Two covers a year for the electrics at opposite corners of an indoor rover. Origin at the middle of the tray's upper face, x toward the rover's end, y outward, z up.

- Tray: 262 x 165 mm, already wired when the cover is lowered over it. The deck above lies at z = 168. The cover carries about 16 N from it.
- The outward side (+y) stays open for a separate door, which takes an M4 screw through each end at y = 15.5, z = 8.
- Wiring must be reachable by hand from above until the deck closes the top.
- Deck bracket: M4 screw from above at (66, 65.5). A pillar's M4 screw passes at (-89, -55.5).
- A strap on the +x end holds the cover down with an M4 screw at y = 35.5, z = 21.
- Hands reach in past its edges.

At 16 N, thin sheet is enough: 1 mm 5052-H32, laser-cut and folded with a 1.5 mm radius. The top and three walls come from one blank. The short walls are folded first, then the inner long wall, which covers their edges. No welding is needed, and the 0.5 mm seams stay.

The outward side is left open for the door. In the top a window of 136 x 96 mm with 10 mm corners gives a hand access until the deck lies on it.

One millimetre is too thin for an M4 thread, so the bracket's and strap's screws get self-clinching nuts in 5.4 mm holes. The pillar's and door's screws thread into other pieces and pass 4.5 mm holes. The box is too limp to tumble, so a brush breaks the long cut edges by 0.2 mm before painting. The window's straight edges are shorter, 116 and 76 mm, but left sharp they could cut the hand that goes in there. So they are given the same 0.2 mm, all round and on both faces of the sheet.

The model, in FreeCAD:

```python
"""Box A, drawn on its back: the origin lies in the middle of the top's underside, 167 above the tray, with y inward and z down.

The constants' u, v and z are the rover's own; the middle of the tray's upper face lies at (169, 117.5, 382) in them.
"""

import FreeCAD as App
import Part
from FreeCAD import Vector

EDGE_BREAK = 0.2  # brushed onto the cut edges that a hand meets, on pieces that can't be tumbled
LENGTH, WIDTH = 600, 400
BAR = 20
UPPER_Z = 370
BOX_L, BOX_W, BOX_T, BOX_BEND, BOX_TOP_Z, BOX_SEAM = 262, 165, 1, 1.5, 550, 0.5
BOX_WINDOW = (136, 96)  # in the top, closed by the deck
BOX_U, BOX_V = (LENGTH - BOX_L) / 2, (WIDTH - BOX_W) / 2
SHEET_T = 2
TRAY_Z = UPPER_Z + BAR / 2
TRAY_TOP = TRAY_Z + SHEET_T
STRAP_V = 153
STRAP_PITCH = 33
DOOR_SCREW_AT = (133, 390)
PILLAR_AT = (80, 62)
COVER_T = 3
COVER_V = WIDTH / 2 - COVER_T
BRACKET_HOLE = 14
BRACKET_AT = (235, COVER_V - BRACKET_HOLE)
CLEAR = {3: 3.4, 4: 4.5, 5: 5.5, 6: 6.6}
CLINCH_HOLE = 5.4


def flange(at, heading, width, outline, holes=()):
    """The bend and the wall that rise from the top's edge at a point; holes are (x, y, diameter) in the wall's outline."""
    corners = [Vector(x, 0, z) for x, z in ((-width / 2, -BOX_T), (width / 2, -BOX_T), (width / 2, 0), (-width / 2, 0))]
    section = Part.Face(Part.makePolygon(corners + corners[:1]))
    bend = section.revolve(Vector(0, 0, BOX_BEND), Vector(1, 0, 0), 90)

    points = [Vector(x, BOX_BEND, BOX_BEND + y) for x, y in outline]
    wall = Part.Face(Part.makePolygon(points + points[:1])).extrude(Vector(0, BOX_T, 0))
    for x, y, d in holes:
        wall = wall.cut(Part.makeCylinder(d / 2, BOX_T, Vector(x, BOX_BEND, BOX_BEND + y), Vector(0, 1, 0)))

    place = App.Placement(Vector(*at, 0), App.Rotation(Vector(0, 0, 1), heading - 90))
    return [shape.transformed(place.toMatrix()) for shape in (bend, wall)]


def folded_box(hand):
    """Drawn on its back, with hand * y outward. The inner long wall covers the edges of the short ones; the outer side is open for the door."""
    back = BOX_T + BOX_BEND
    top_l, top_w, wall_h = BOX_L - 2 * back, BOX_W - back, BOX_TOP_Z - TRAY_TOP - back
    middle = hand * back / 2
    top = Part.makeBox(top_l, top_w, BOX_T, Vector(-top_l / 2, middle - top_w / 2, -BOX_T))
    window = Part.makeBox(*BOX_WINDOW, BOX_T, Vector(-BOX_WINDOW[0] / 2, -BOX_WINDOW[1] / 2, -BOX_T))
    window = window.makeFillet(10, [e for e in window.Edges if e.BoundBox.ZLength > BOX_T / 2])
    top = top.cut(window)
    for (u, v), d in ((BRACKET_AT, CLINCH_HOLE), (PILLAR_AT, CLEAR[4])):
        top = top.cut(Part.makeCylinder(d / 2, BOX_T, Vector(u - BOX_U, hand * (v - BOX_V), -BOX_T)))

    def short_wall(way, holes):
        """holes are (v, z, diameter)."""
        out, inner = -way * hand, (top_w + back) / 2 - BOX_T - BOX_SEAM + back / 2
        outline = [(out * x, y) for x, y in ((-top_w / 2, 0), (top_w / 2, 0), (top_w / 2, wall_h), (-inner, wall_h), (-inner, 2 * back))]
        drilled = [(out * (v - BOX_V - back / 2), BOX_TOP_Z - back - z, d) for v, z, d in holes]
        return flange((way * top_l / 2, middle), 90 - way * 90, top_w, outline, drilled)

    door, strap = (*DOOR_SCREW_AT, CLEAR[4]), (STRAP_V, UPPER_Z + STRAP_PITCH, CLINCH_HOLE)
    ends = short_wall(-1, [door]) + short_wall(1, [door, strap])
    right = [(top_l / 2, 0), (BOX_L / 2, 2 * back), (BOX_L / 2, wall_h)]
    outline = right + [(-x, y) for x, y in right[::-1]]
    long_wall = flange((0, middle - hand * top_w / 2), -hand * 90, top_l, outline)
    return top.multiFuse(ends + long_wall).removeSplitter()


hand = -1

part = folded_box(hand)
cut_faces = [face for face in part.Faces if min(edge.Length for edge in face.Edges) < BOX_T + 1e-3]
# the window's long edges count too, and from them the chamfer runs on round its corners
long_edges = [edge for face in cut_faces for edge in face.Edges if edge.Length > BOX_WINDOW[1]]

result = part.makeChamfer(EDGE_BREAK, long_edges)
Part.show(result)
```
